This is the motor shaft of a hollow robot joint. It links rotor, gear input and brake, and turns at up to 3,750 rpm with about 1 N m.

All positions are from the face between motor and gear, plus toward the gear. Two 15 × 24 × 5 bearings sit at -28.5 to -23.5 and at -5 to 0. The rotor has an 18 mm bore and lies from -20.5 to -6.5; it is bonded. The gear's input hub, bore 13 with a driving flat 6 mm from the axis, lies from 1.5 to 7.5. The brake disc has the same bore and flat, from -34.5 to -30.5. Behind it a code-disc hub, M12 × 0.5 with a 13 mm pilot from -36.8 to -34.5, clamps the brake disc at 3 N m and ends at -40.7.

An 8 mm cable tube, which turns slowly with the joint's output, passes through the middle and mustn't be touched. Each robot has eight, so 320 a year.

Nearly everything on this shaft is round and must run true, so it is turned from 42CrMo4. Being steel, it expands with its bearings, and the press fits hold as the motor warms. Only the two driving flats are milled.

The diameters step down from the 18 mm rotor seat to 15 mm at the bearings and 13 mm at the ends, so every part slides on from its own end. The rotor seat's shoulders locate both bearings, and another at -30.5 takes the brake disc.

A 9.5 mm bore leaves 0.75 mm round the cable tube. The thinnest wall is 0.9 mm, in the relief groove beside the thread. The hub's 3 N m pull with about 1,250 N there, over 29 mm² that is 43 MPa. The groove lets the thread run out before the pilot.

CAD program (CadQuery, mm):

```python
"""Large rotor shaft."""

import cadquery as cq

TIGHT = 0.02  # half of it is added to the bearing seats' diameter, twice it is taken off the rotor seat's and the ends'
FLAT = 0.5  # depth of a driving flat
LEAD = 0.3  # lead-in chamfer
STATOR = 19
Z_SPIGOT = 8
Z_CAM = 1.5
Z_MOTOR = 0
Z_STATOR = -4
SHAFT_END = 13
SHAFT_SEAT = 15
ROTOR_SEAT = 18
SHAFT_BORE = 9.5
BEARING_W = 5
BRAKE_HUB = (-4.5, -0.5)
BOARD_GAP = 12
CODE_GAP = 1.3
CODE_Z = CODE_GAP - BOARD_GAP  # rear face of the motor's disc, from the back of the motor housing
MOTOR_HUB = 12
MOTOR_HUB_Z = -6.6
SHAFT_RELIEF = 1


def back(stator):
    """z of the motor housing's rear face, from its front."""
    return Z_STATOR - stator - 7


def shaft_thread(stator):
    """From and to of the thread at the rotor shaft's rear end."""
    return (back(stator) + CODE_Z, back(stator) + MOTOR_HUB_Z - SHAFT_RELIEF)


def rotor_shaft_profile(stator):
    b, end, seat, rotor, bore = back(stator), (SHAFT_END - 2 * TIGHT) / 2, (SHAFT_SEAT + TIGHT / 2) / 2, ROTOR_SEAT / 2 - TIGHT, SHAFT_BORE / 2
    (tip, last), crest, neck, stop = shaft_thread(stator), MOTOR_HUB / 2, b + MOTOR_HUB_Z, b + BRAKE_HUB[1]
    groove = [(crest, last), (crest - 0.35, last), (crest - 0.35, neck), (crest, neck)]
    return [(bore, tip), (crest - 0.35, tip), (crest, tip + 0.35), *groove, (end, neck + 0.5), (end, stop), (seat - LEAD, stop), (seat, stop + LEAD), (seat, b + 6.5), (rotor, b + 6.5),
            (rotor, Z_MOTOR - BEARING_W), (seat, Z_MOTOR - BEARING_W), (seat, Z_CAM - LEAD), (seat - LEAD, Z_CAM), (end, Z_CAM), (end, Z_SPIGOT - LEAD), (end - LEAD, Z_SPIGOT), (bore, Z_SPIGOT)]


def rotor_flats(stator):
    """The rotor shaft's two flats, each from its free end to its shoulder."""
    return [(Z_SPIGOT, Z_CAM), (back(stator) + MOTOR_HUB_Z, back(stator) + BRAKE_HUB[1])]


def rotor_shaft(stator):
    """Flats drive the wave generator, whose play retaining compound takes up, and the brake disc, which the code hub clamps."""
    shaft = cq.Workplane("XZ").polyline(rotor_shaft_profile(stator)).close().revolve(360, (0, 0), (0, 1))
    for span in rotor_flats(stator):
        flat = (
            cq.Workplane("XY", origin=(SHAFT_END / 2 - FLAT, 0, min(span)))
            .box(SHAFT_END / 2 + FLAT, SHAFT_END, max(span) - min(span), centered=(False, True, False))
        )
        shaft = shaft.cut(flat)
    return shaft


result = rotor_shaft(STATOR)
```
